- Background: a drone's propeller has two folding blades. Each turns on an upright steel sleeve whose foot sits in the hub. This part ties the tops of both sleeves together, so that they don't lean outward.
- Sleeves: 68 mm apart, 9.97 mm outside. They stand 14.4 mm above the hub's face.
- Between that face and this part, each blade's root with its washers and spring must be pressed to 12.8 mm. The washers are 22 mm across.
- An M5 bolt from above passes down each sleeve and clamps it.
- A post in the middle of the hub ends 12.5 mm above the face and must not be touched.
- Load: 2.18 kN outward on each sleeve, half of it carried here.
- Outdoors, wet, spinning at up to 4650 rpm; 2,400 a year.

Since the sleeves stand 14.4 mm high and the blade stack needs 12.8 mm, each sleeve must enter the plate by 1.6 mm. That depth also gives the pull a wall to bear on: 1,090 N over 10 x 1.6 mm is 68 MPa.

The plate is 4 mm 6061-T6, which leaves 2.4 mm under each bolt head. Its outline, 22 mm wide with round ends, covers the washers and is laser-cut; only the two seats need a mill. Bolt holes are 5.5 mm, so the sleeves locate the plate and the bolts don't.

A 28 x 9 mm window in the middle leaves 52 mm² of metal, stressed to 21 MPa. The underside lies 0.3 mm over the hub's post, so all the clamping goes through the sleeves. Tumbling takes off the sharp edges before anodising.

CAD program (CadQuery, mm):

```python
"""Hub plate. It ties the tops of the two sleeves together. z up from its underside, which lies 12.8 over the hub's face."""

import cadquery as cq

CLEAR_M5 = 5.5
PIVOT_R = 34
PIVOT_D = 10
HUB_W = 22
HUB_PLATE_T = 4
WASHER_T = 1
HUB_SLOT = (28, 9)
SLEEVE_L, SPRING_H = 16, 0.8  # each blade turns on a steel sleeve that its bolt clamps between hub and plate, under a disc spring
ROOT_T = 10
BLADE_STACK = ROOT_T + 2 * WASHER_T + SPRING_H
PILOT_DEPTH = (SLEEVE_L - BLADE_STACK) / 2
blank = False

plate = (
    cq.Workplane("XY")
    .slot2D(2 * PIVOT_R + HUB_W, HUB_W)
    .extrude(HUB_PLATE_T)
    .faces(">Z")
    .workplane()
    .slot2D(*HUB_SLOT)
    .cutThruAll()
    .faces(">Z")
    .workplane()
    .rarray(2 * PIVOT_R, 1, 2, 1)
    .hole(CLEAR_M5)
)
if not blank:
    plate = (
        plate.faces("<Z")
        .workplane()
        .rarray(2 * PIVOT_R, 1, 2, 1)
        .hole(PIVOT_D, PILOT_DEPTH)
    )

result = plate
```
